On the shaft of a small toy motor we need a pinion, 20,000 a year, that a child can push on by hand.

Datum is the motor's front face. The shaft is Ø2 over its knurl, has a 0.3 mm chamfer and ends at 9.4 mm. A 2 mm mounting plate with a 6.25 mm hole, slipped over the motor's 1.7 mm long nose first, has its outer face at 2.1 mm; until the car is assembled, only you keep it from falling off. A body wall stands at 14.1 mm.

The gear you drive has 50 teeth: module 0.5, 20°, shift -0.3, addendum 1.1, dedendum 1.6 modules, thinned by 0.16 mm. Its teeth lie from 7.8 to 10.8 mm and float 0.4 mm each way; the motor floats 0.1 mm. The axes are 15.55 mm apart, ±0.16. I want a reduction of about 4.2.

Expect 2.5 mN m at stall and 8,000 rpm unloaded, with no lubrication.

Twelve teeth give 50 / 12 = 4.17. So few teeth are weak at the foot, so I shift the profile by +0.3, which thickens them there. Addendum and dedendum match the gear's deep teeth, to keep the mesh through the ±0.16 mm.

It runs from 3.3 to 11.3 mm. That covers the gear wherever the two float, and leaves 1.2 mm to the mounting plate, which can't slip off the nose.

The bore is blind. A 2.05 mm guide with a lead-in lines it up, then a 1.95 mm length grips the shaft for 2.2 mm, and the floor is the stop, so a child can't push it too far. The root diameter is 4.7 mm, which keeps 1 mm of wall at the bore's mouth and more further in.

I mould it in acetal, which runs dry. The gate is in the middle of the closed end: the melt flows evenly down round the core pin and leaves no knit line for the press fit to split.

The part in FreeCAD (millimetres):

```python
"""Pinion. Closed at its outer end; it is pressed on until the shaft meets the bore's floor.

z = 0 is its open end, 3.3 mm from the motor's front face; +z points away from the motor.
"""

import FreeCAD as App
import Part
from FreeCAD import Vector
from math import acos, atan2, cos, degrees, pi, radians, sin, tan

LEAD_IN = 0.3
MODULE, PRESSURE_ANGLE = 0.5, 20
PINION_TEETH = 12
SHIFT = 0.3  # plus on the pinion, minus on the gear
PINION_THINNING = 0
ADDENDUM, DEDENDUM, ROOT_FILLET = 1.1, 1.6, 0.3 * MODULE  # deep teeth: they run free and unbroken at centres from 15.35 to 15.85
PINION_X, PINION_WIDTH = 12.2, 8
AXLE_D = 2
AXLE_CHAMFER = 0.3
PRESS, PRESS_LENGTH = 0.05, 2.2
GUIDE_PLAY, GUIDE_DRAFT = 0.05, 0.5  # ahead of the tight part of a blind bore
SHAFT_OUT = 9.4
MOTOR_X = 8.9  # the motor's front face; like PINION_X, it counts from the car's middle


def polar(radius, angle):
    return Vector(radius * cos(angle), radius * sin(angle), 0)


def root_fillet(flank, root_r):
    """The fillet's centre and the flank's parameter where it ends, for the flank on a tooth's -y side."""
    low, high = flank.FirstParameter, flank.LastParameter
    for _ in range(60):
        u = (low + high) / 2
        tangent = flank.tangentAt(u)
        centre = flank.valueAt(u) + Vector(tangent.y, -tangent.x, 0) * ROOT_FILLET
        if centre.Length < root_r + ROOT_FILLET:
            low = u
        else:
            high = u
    return centre, u


def involute_teeth(teeth, shift, thinning):
    """A spur gear's outline with a tooth on +x."""
    alpha = radians(PRESSURE_ANGLE)
    pitch_r = MODULE * teeth / 2
    base_r, tip_r, root_r = pitch_r * cos(alpha), pitch_r + MODULE * (ADDENDUM + shift), pitch_r - MODULE * (DEDENDUM - shift)
    thickness = MODULE * (pi / 2 + 2 * shift * tan(alpha)) - thinning
    involute = lambda a: tan(a) - a
    half = lambda r: thickness / (2 * pitch_r) + involute(alpha) - involute(acos(min(base_r / r, 1)))
    radii = [root_r + (tip_r - root_r) * k / 5 for k in range(6)]
    step = 2 * pi / teeth

    curve = Part.BSplineCurve()
    curve.interpolate([polar(r, -half(r)) for r in radii])
    centre, u = root_fillet(curve.toShape(), root_r)
    root_angle = atan2(centre.y, centre.x)
    start, end = polar(root_r, root_angle), curve.value(u)
    middle = centre + ((start + end) * 0.5 - centre).normalize() * ROOT_FILLET

    fillet = Part.Arc(start, middle, end).toShape()
    flank = curve.toShape(u, curve.LastParameter)
    tip = Part.Arc(polar(tip_r, -half(tip_r)), polar(tip_r, 0), polar(tip_r, half(tip_r))).toShape()
    root = Part.Arc(polar(root_r, -root_angle), polar(root_r, step / 2), polar(root_r, step + root_angle)).toShape()
    across = Vector(0, 1, 0)
    tooth = [fillet, flank, tip, flank.mirror(Vector(), across), fillet.mirror(Vector(), across), root]

    edges = [e.rotated(Vector(), Vector(0, 0, 1), degrees(k * step)) for k in range(teeth) for e in tooth]
    return Part.Face(Part.Wire(edges))


def about_z(corners):
    """A (radius, z) section, ready to revolve."""
    points = [Vector(r, 0, z) for r, z in corners]
    return Part.Face(Part.makePolygon(points + points[:1]))


def blind_bore(start, floor):
    """Section of a bore for a 2 mm shaft's end: a lead-in, a guide, and the tight part above the floor, which is the stop."""
    guide_r, tight_r, grip = (AXLE_D + GUIDE_PLAY) / 2, (AXLE_D - PRESS) / 2, floor - AXLE_CHAMFER - PRESS_LENGTH
    mouth_r = guide_r + (grip - start) * tan(radians(GUIDE_DRAFT))
    return about_z([(0, start), (mouth_r + LEAD_IN, start), (mouth_r, start + LEAD_IN), (guide_r, grip - LEAD_IN), (tight_r, grip), (tight_r, floor), (0, floor)])


def pinion_bore():
    return blind_bore(0, MOTOR_X + SHAFT_OUT - PINION_X)


pinion = involute_teeth(PINION_TEETH, SHIFT, PINION_THINNING).extrude(Vector(0, 0, PINION_WIDTH))
pinion = pinion.cut(pinion_bore().revolve(Vector(), Vector(0, 0, 1), 360))

result = pinion
Part.show(result)
```
